Where each arm of a quadcopter leaves the body, the plastic socket is split level with the arm's axis, and a ring must hold its two halves together. The halves form a spigot 15.6 mm across that runs from 67.3 to 70.6 mm from the drone's centre, in front of a 23 mm shoulder; a 12 mm tube comes out of it, fixed at 50 mm and pulled up with 6 N at 130 mm. The ring has to be locked in place, yet slide 6 mm outward along the tube when the body is opened for service. It works outdoors, and 16,000 are needed each year.

The tube levers the halves apart with about 6 × (130 − 50) / (69 − 50) = 25 N, so the ring needs little strength. What sets its section is the lock: an M2 set screw wants thread to hold in, and it must let go again for service.

I turn it from aluminium bar, 25 mm across and 4.5 mm long. The bore is 15.8 mm, 0.1 mm clear of the spigot all round, which leaves a 4.6 mm wall for the screw's thread. The screw sits 1.8 mm from the inner face, over the spigot, and presses the halves onto the tube.

At the outer end a 1.2 mm lip closes in to 12.2 mm. It covers the spigot's split end and guides the ring when it slides along the tube. The outer edge is rounded to 1.5 mm, and the ring is anodised orange.

The model, in build123d:

```python
"""Collar. Holds the halves of a socket together, and its set screw presses them onto the arm; z runs outward along the arm from the ring's inner face, which stands 67.5 mm from the drone's centre, and the set screw lies toward -x, which is down on the drone."""

from build123d import *

SPIGOT_D = 15.6
TUBE_D = 12
COLLAR_BORE, COLLAR_MOUTH, COLLAR_EDGE = SPIGOT_D + 0.2, TUBE_D + 0.2, 0.3
COLLAR_D = 25
COLLAR_L = 4.5
COLLAR_R = 1.5
COLLAR_LIP = 1.2
COLLAR_SCREW = 1.8


def rod(a, b, d):
    a, b = Vector(a), Vector(b)
    return Solid.make_cylinder(d / 2, (b - a).length, Plane(a, z_dir=b - a))


bore, lip, edge = COLLAR_BORE / 2, COLLAR_MOUTH / 2, COLLAR_EDGE
with BuildPart() as collar:
    with BuildSketch(Plane.XZ) as profile:
        Polygon((bore + edge, 0), (COLLAR_D / 2 - edge, 0), (COLLAR_D / 2, edge), (COLLAR_D / 2, COLLAR_L), (lip, COLLAR_L), (lip, COLLAR_L - COLLAR_LIP), (bore, COLLAR_L - COLLAR_LIP), (bore, edge), align=None)
        fillet(profile.vertices().sort_by_distance((COLLAR_D / 2, COLLAR_L))[0], COLLAR_R)
    revolve()
    add(rod((0, 0, COLLAR_SCREW), (-COLLAR_D, 0, COLLAR_SCREW), 2), mode=Mode.SUBTRACT)  # M2

result = collar.part
```
